Design the hook that holds one parcel under a drone. Datum: its pivot, a fixed 2 mm steel pin; x right, y up.

It turns between two faces 6.2 mm apart, within a radius of 12.6 mm. The parcel's loop, up to 4 mm thick, hangs in a notch from x −9.3 to −3.7 and pulls down with up to 30 N at x −5.3. The loop must slide off when the hook turns about 42°.

A sliding bolt locks it. Shut, the bolt's flat foot stands at y −4.5, from x 4.1 to 5.7, and moves in +x; the hook must be free after 1.6 mm. On its return the foot's 0.8 mm nose must push the hook shut. The bolt also carries a 1.5 mm stud at (0, −5.8), reaching 2.05 mm in from the back face, to drag a stuck hook open. Above the pivot the bolt's underside falls from y 8.4 at x −3.9 to 4.6 at x 3.3. A housing wall at x −3.9, above y 2, can serve as open stop. Yearly need: 600.

The load and the bolt's foot both press down, on either side of the pivot, so the pin carries 30 + 32 = 62 N. The narrowest section is beside its hole: 62 / (3.2 × 5.6) = 3.5 MPa on average. PETG is ample, printed solid and lying on its side so that the pull runs along the layers. The pivot hole is drilled to 2.2 mm.

At 5.6 mm thick the hook has 0.3 mm of room on each face. The jaw rises 7° to its tip: the loop settles in the throat, yet slides off once the hook swings.

The land is flat and ends at x 5.7, where the foot leaves it after 1.6 mm. From there a curved flank of 11 mm radius runs down for the nose to push on.

A recess 2.2 mm deep lets the stud travel about 3 mm before it meets a wall, so the hook is unlocked before it is dragged. A short spur above the pivot meets the housing at 47° and stops the swing.

CAD program (OpenSCAD, mm):

```openscad
/* Hook. */

$fn = 180;
eps = 0.01;

PLAY = 0.3;  // running clearance at each face of the hook, and the size of its chamfers
PIN_RUN = 2.2;
BASE_T = 10;
DECK_T = 3.8;
NOTCH_W = 5.6;
PIVOT = [6.5, 12.4];
HOOK_T = BASE_T - DECK_T - 2 * PLAY;
HOOK_R = 12.3;
HUB_R = 2.5;
HOOK_TIP_R = 0.5;
BACK_LEAN = 30;
// the jaw rises a little to its tip: the ring settles in the throat, and still slides off
TIP_DOWN = 31;
JAW_SLOPE = 7;
THROAT_R = 1.6;
JAW_TIP = [-HOOK_R * cos(TIP_DOWN), -HOOK_R * sin(TIP_DOWN)];
THROAT_X = NOTCH_W / 2 - PIVOT.x;
THROAT = [THROAT_X, JAW_TIP.y - (THROAT_X - JAW_TIP.x) * tan(JAW_SLOPE)];
LAND_DROP = 4.5;
LAND_TO = 5.7;
LAND_R = 0.6;
// the leg's nose pushes on this flank to shut it
HEEL = [4.8, -11.1];
FLANK_R = 11;
// the bolt's stud pushes on this wall of a recess to open it
KICK_X = 3.7;
KICK_LEAN = 17;
RECESS_FROM = -1.4;
RECESS_DEPTH = 2.2;
// meets the base when it is open
SPUR_L = 4;
SPUR_R = 1.2;
HOOK_OPEN = 47;
STOP_X = 2.6;
STUD_DROP = 5.8;

back = [-HUB_R * cos(BACK_LEAN), HUB_R * sin(BACK_LEAN)];
shoulder = [THROAT_X, back.y + (THROAT_X - back.x) / tan(BACK_LEAN)];
land_end = [LAND_TO, -LAND_DROP];
spur = acos((STOP_X - PIVOT.x + SPUR_R) / SPUR_L) - HOOK_OPEN;
top = LAND_R + PLAY - LAND_DROP;
knee = -STUD_DROP - PLAY;
low = -HOOK_R - 1;

// centre of the flank's arc
chord = HEEL - land_end;
flank_c = (land_end + HEEL) / 2
    + [chord.y, -chord.x] / norm(chord) * sqrt(pow(FLANK_R, 2) - pow(norm(chord) / 2, 2));

// the jaw's rounded tip touches both the rim and the jaw's straight edge
jaw_h = JAW_TIP * [sin(JAW_SLOPE), cos(JAW_SLOPE)];
tip_a = 90 - JAW_SLOPE + acos((jaw_h - HOOK_TIP_R) / (HOOK_R - HOOK_TIP_R));
tip_c = (HOOK_R - HOOK_TIP_R) * [cos(tip_a), sin(tip_a)];

throat_c = THROAT + THROAT_R * [-1, tan(JAW_SLOPE) + 1 / cos(JAW_SLOPE)];
shoulder_c = shoulder + THROAT_R * [1, -tan(BACK_LEAN / 2)];

// points on an arc about c, from angle a to angle b
function arc(c, r, a, b) =
    let (n = ceil(abs(b - a) * $fn / 360))
    [for (i = [0:n]) let (t = a + (b - a) * i / n) c + r * [cos(t), sin(t)]];

// clockwise, from the land round to the hub
outline = concat(
    arc([HUB_R + LAND_R, LAND_R - LAND_DROP], LAND_R, 180, 270),
    arc(flank_c, FLANK_R,
        atan2(land_end.y - flank_c.y, land_end.x - flank_c.x),
        atan2(HEEL.y - flank_c.y, HEEL.x - flank_c.x)),
    arc([0, 0], HOOK_R, 270, tip_a + 360 / $fn),
    arc(tip_c, HOOK_TIP_R, tip_a, 90 - JAW_SLOPE),
    arc(throat_c, THROAT_R, 270 - JAW_SLOPE, 360),
    arc(shoulder_c, THROAT_R, 180, 180 - BACK_LEAN),
    arc([0, 0], HUB_R, 180 - BACK_LEAN, 0)
);

// inward normal of the edge from a to b of a clockwise outline
function inward(a, b) = [b.y - a.y, a.x - b.x] / norm(b - a);

// clockwise outline moved inwards by d, with mitred corners
function inset(pts, d) =
    let (n = len(pts))
    [for (i = [0:n - 1])
        let (u = inward(pts[(i + n - 1) % n], pts[i]),
             v = inward(pts[i], pts[(i + 1) % n]))
        pts[i] + d * (u + v) / (1 + u * v)];

// clockwise outline extruded to height h, with a chamfer c round its top
module chamfered_plate(pts, h, c) {
    n = len(pts);
    polyhedron(
        points = concat(
            [for (p = pts) [p.x, p.y, 0]],
            [for (p = pts) [p.x, p.y, h - c]],
            [for (p = inset(pts, c)) [p.x, p.y, h]]
        ),
        faces = concat(
            [[for (i = [n - 1:-1:0]) i]],
            [for (k = [0, 1], i = [0:n - 1])
                let (j = (i + 1) % n)
                [k * n + i, k * n + j, (k + 1) * n + j, (k + 1) * n + i]],
            [[for (i = [0:n - 1]) 2 * n + i]]
        ),
        convexity = 6
    );
}

module spur_arm() {
    rotate([0, 0, spur])
        hull()
            for (x = [0, SPUR_L])
                translate([x, 0, 0]) {
                    cylinder(h = HOOK_T - PLAY, r = SPUR_R);
                    cylinder(h = HOOK_T, r = SPUR_R - PLAY);
                }
}

// the stud crosses it freely while the bolt unlocks
module recess() {
    translate([0, 0, -eps])
        linear_extrude(height = RECESS_DEPTH + eps)
            polygon(concat(
                arc([RECESS_FROM + THROAT_R, top - THROAT_R], THROAT_R, 180, 90),
                [
                    [KICK_X, top],
                    [KICK_X, knee],
                    [KICK_X + (low - knee) * tan(KICK_LEAN), low],
                    [RECESS_FROM, low]
                ]
            ));
}

module pin_hole() {
    r = PIN_RUN / 2;
    translate([0, 0, -eps])
        cylinder(h = HOOK_T + 2 * eps, r = r);
    translate([0, 0, -eps])
        cylinder(h = PLAY + eps, r1 = r + PLAY + eps, r2 = r);
    translate([0, 0, HOOK_T - PLAY])
        cylinder(h = PLAY + eps, r1 = r, r2 = r + PLAY + eps);
}

difference() {
    union() {
        chamfered_plate(outline, HOOK_T, PLAY);
        spur_arm();
    }
    recess();
    pin_hole();
}
```
